At the lower end of each 20 mm guide shaft of a lifting platform, which has an M8 thread in its end, something must end the upward stroke and, at one shaft in four, show two switches where the platform is. Fully raised, the shaft's end stands 2 mm below a steel beam with a 34 mm bore around the shaft; if a switch fails, the drive can pull 4.1 kN on each shaft against that beam. The inductive switches, with a range of 2 mm, look at the shaft from 24 mm off its axis: the lower one must trip 15 mm below the shaft's end when the platform is down, and the upper one 10 mm below it when the platform is up. A year's vehicles take 1600.

Everything here is round, so the collar is turned from C45 bar, and steel is also a good target for an inductive switch.

The body is 38 mm across. Its chamfered top face, 37 mm across, overlaps the beam's 34 mm bore by 1.5 mm all round. That is 167 mm², and 4.1 kN on it makes 25 MPa.

The foot widens to a rim of 46 mm, 5 mm high, which passes 1 mm from the switches. The body stays 5 mm away, beyond their range, so they see only the rim. With the collar 15 mm long, the rim's edges lie 15 and 10 mm below the shaft's end, where the switches need them.

A 16 mm counterbore, 10 mm deep, hides the head of the M8 screw and leaves a 5 mm floor under it.

The model, in OpenSCAD:

```openscad
// Stop collar. Its foot lies at Z = 0, and the shaft's end meets its top face at Z = 15.

$fn = 96;

CLEAR = 9;  // M8
STOP_D = 38;
STOP_T = 15;
STOP_FLOOR = 5;
FLAG_D = 46;  // the inductive limit switches see only the flag, a rim at the collar's foot
FLAG_T = 5;
SHAFT_R = 8;
edge = 0.5;

STOP_OUTSIDE = [
    [FLAG_D / 2 - edge, 0],
    [FLAG_D / 2, edge],
    [FLAG_D / 2, FLAG_T - edge],
    [FLAG_D / 2 - edge, FLAG_T],
    [STOP_D / 2, FLAG_T],
    [STOP_D / 2, STOP_T - edge],
    [STOP_D / 2 - edge, STOP_T]
];
STOP_INSIDE = [
    [CLEAR / 2, STOP_T],
    [CLEAR / 2, STOP_T - STOP_FLOOR],
    [SHAFT_R, STOP_T - STOP_FLOOR],
    [SHAFT_R, 0]
];

module collar() {
    rotate_extrude()
        polygon(concat(STOP_OUTSIDE, STOP_INSIDE));
}

collar();
```
